- One of two equal barrels that hold the ends of a hinge pin on the lid of a small case.
- Pin: 1.5 mm across. At one end it is knurled to 1.7 mm over 2.5 mm, after a taper of 0.25 mm; that end is pressed into one of the two barrels and must stay clear of the middle one.
- Middle barrel: 6.3 mm long, on the same axis, with 0.1 mm of end play in total. The ends locate the lid sideways.
- The barrel is soldered into a trough in the lid, cut to suit it.
- The base's rim passes 1.8 mm from the axis and must not be touched.
- Load: 54 N across the axis when the lid is forced against its stop.
- Gilded before the pin goes in.
- Two per case: 20,000 a year.

A turned barrel suits this job: the ends come off square, which keeps the end play even, and the bore is true to the outside. Brass C360 cuts cleanly at bar-lathe speed and takes silver solder.

The bore is 1.6 mm, a stock drill size. It leaves room for plating round the 1.5 mm pin, while the 1.7 mm knurl bites by 0.1 mm on the diameter. Both barrels are alike, so either can take the knurl.

An outside diameter of 3.4 mm gives a wall of 0.9 mm for the press fit and clears the base's rim by 0.1 mm. The length of 3.3 mm holds the whole knurl and its taper, 2.75 mm, so the middle barrel runs on plain pin. Under 54 N the bearing pressure is about 54 / (1.5 x 3.3) = 11 MPa.

Chamfers of 0.45 mm break the outer edges.

CAD program (OpenSCAD, mm):

```openscad
// Outer knuckle.

$fn = 96;

outer_d = 3.4;
outer_l = 3.3;
knuckle_chamfer = 0.45;
knuckle_bore = 1.6;  // stock drill, with room for the plating

eps = 0.01;

module barrel(d, length) {
    difference() {
        // chamfered at both ends
        hull() {
            cylinder(h = length - 2 * knuckle_chamfer, d = d, center = true);
            cylinder(h = length, d = d - 2 * knuckle_chamfer, center = true);
        }
        cylinder(h = length + 2 * eps, d = knuckle_bore, center = true);
    }
}

barrel(outer_d, outer_l);
```
